Each of the two arms that carry a noodle machine's cutter needs an upright, 1,000 a year, in steam and wiped daily. Measured from the swing axis, its foot fits a spigot 11.8 mm square that runs from 38 to 98 mm, with a 4 mm pin hole parallel to the axis at 46 mm; at the top it meets a level tube, 15 mm square with 1.5 mm wall, whose centreline is at 492.5 mm and which runs inward, parallel to the axis. It swings from 52.5° forward to 2.5° back through a deck slot 70 mm above the axis, open from 110 mm in front to 16 mm behind and 36 mm wide, and takes 20 N of cutting force at 468 mm, 150 times a minute.

A light, stiff arm that slips over a square spigot and continues a square tube is best made from the same tube: 304, 15 × 15 × 1.5 mm, sawn and drilled.

Its 12 mm bore leaves 0.1 mm each side of the spigot for adhesive, so the highly bent root has no weld. But plain welded tube has a seam bead and rounded corners inside, and the spigot's sharp edges clear a corner radius of only 0.3 mm. So the tube must be ordered with its bead removed and a bore of at least 12 mm, and the spigot's four long edges need a 1 mm chamfer. The 4 mm pin hole goes through the two side walls at mid-depth, where swing bending causes almost no stress.

The top is cut at 45°, with 454.5 mm to the middle of the mitre, so the corner closes without a cap. Through the slot the tube keeps 6.5 mm in front and 5.5 mm behind. That clears the deck but crushes a finger, which needs 25 mm (ISO 13854). So the hood's designer is asked for a hinged guard, interlocked with the swing drive, that keeps hands out of the slot and the arm's path, at the noodles' outlet too (ISO 13857). It must clear the arms, the cutter, even if left flipped up after loading, and the tray's carriage, which together reach 451 mm in front of the swing axis, 62 mm behind it and 566 mm above it, and leave the stop button outside. Opening it must stop the arms before a hand can reach them, and the machine must not run without it.

Just above the spigot, cutting gives 20 N × 370 mm / 319 mm³ = 23 MPa. Inertia adds to that and needs a fatigue test.

The model, in FreeCAD, shows only the upright; the guard and the spigot's chamfers are asked of those pieces' designers:

```python
"""Arm upright. z = 0 is its foot, 38 mm from the swing axis; +y points inward, parallel to that axis."""

import FreeCAD as App
import Part
from FreeCAD import Vector

TUBE = 15
TUBE_WALL = 1.5
ARM_L = 500
HUB_TOP = 38
ARM_PIN_D = 4
ARM_PIN_AT = 8


def mitred_tube(length):
    """Square tube from z = 0 to a mitre whose middle is at that length and whose long side is -y."""
    tube = Part.makeBox(TUBE, TUBE, length + TUBE, Vector(-TUBE / 2, -TUBE / 2, 0))
    corners = [e for e in tube.Edges if abs(e.Length - (length + TUBE)) < 1e-6]
    tube = tube.makeFillet(TUBE_WALL, corners)

    bore = TUBE - 2 * TUBE_WALL
    tube = tube.cut(Part.makeBox(bore, bore, length + 3 * TUBE, Vector(-bore / 2, -bore / 2, -TUBE)))

    waste = Part.Face(Part.makePolygon([
        Vector(-TUBE, -2 * TUBE, length + 2 * TUBE),
        Vector(-TUBE, 2 * TUBE, length - 2 * TUBE),
        Vector(-TUBE, 2 * TUBE, length + 2 * TUBE),
        Vector(-TUBE, -2 * TUBE, length + 2 * TUBE),
    ])).extrude(Vector(2 * TUBE, 0, 0))
    return tube.cut(waste)


UPRIGHT_L = ARM_L - TUBE / 2 - HUB_TOP

arm = mitred_tube(UPRIGHT_L)
pin_hole = Part.makeCylinder(ARM_PIN_D / 2, 2 * TUBE, Vector(0, -TUBE, ARM_PIN_AT), Vector(0, 1, 0))
arm = arm.cut(pin_hole)

result = arm
Part.show(result)
```
